This is the removable front of an all-air control box on a hand-guided glass lifter. The box is 300 mm wide and its sloping front 203 mm high. From the front's centre, M4 nuts sit behind it at 80 mm to each side and 90 mm up and down. It has to carry six push buttons for 22 mm holes, with 36 mm bezels and valve bodies 30 mm square behind; a vacuum gauge with a 48 mm neck and 56 mm rim; and a regulator with a 24 mm neck and a body 34 mm square. The operator holds upright handle bars 180 mm to each side of the centre and should reach the buttons from there. Gloves are worn. The shop makes 60 a year.

The operator's hands stay on the bars, so the buttons go to the edges: three on each side, 113 mm from the centre and 67 mm from the bar, near the thumb. They are 57 mm apart in height, which leaves 21 mm between bezels for a gloved hand. The gauge sits between the columns, 42 mm above the centre where it is easily seen, and the regulator 22 mm below it.

A flat sheet is enough, because the box's front supports its edges. I cut it by laser from 2 mm DC01, 300 × 202 mm with 3 mm corners. All holes come in the same cut, so 60 a year need no tool. They are 0.4 to 0.6 mm over the necks, which leaves room for paint.

Four 4.5 mm holes take M4 screws into the box's nuts. With everything mounted on one plate, the panel comes off as a unit.

The part in FreeCAD (millimetres):

```python
"""Panel."""

import FreeCAD as App
import Part
from FreeCAD import Vector

CLEAR = {4: 4.5, 5: 5.5, 6: 6.6, 8: 9, 10: 11, 12: 13.5, 16: 17, 20: 24}
BOX_W = 300
BOX_T = 2
PANEL_H = 202
PANEL_SCREWS = [(i * 80, j * 90) for i in (-1, 1) for j in (-1, 1)]
BUTTON_X = 113
BUTTON_ROWS = (65, 8, -49)
BUTTON_HOLE = 22
GAUGE_Y, GAUGE_D, DIAL_Y, DIAL_NECK = 42, 48, -22, 24

panel = Part.makeBox(BOX_W, PANEL_H, BOX_T, Vector(-BOX_W / 2, -PANEL_H / 2, 0))
panel = panel.makeFillet(3, [e for e in panel.Edges if e.BoundBox.ZLength > BOX_T / 2])

holes = [(way * BUTTON_X, y, BUTTON_HOLE / 2 + 0.2) for way in (-1, 1) for y in BUTTON_ROWS]
holes.append((0, GAUGE_Y, GAUGE_D / 2 + 0.3))
holes.append((0, DIAL_Y, DIAL_NECK / 2 + 0.3))
holes += [(x, y, CLEAR[4] / 2) for x, y in PANEL_SCREWS]
panel = panel.cut([Part.makeCylinder(r, BOX_T + 2, Vector(x, y, -1)) for x, y, r in holes])

result = panel
Part.show(result)
```
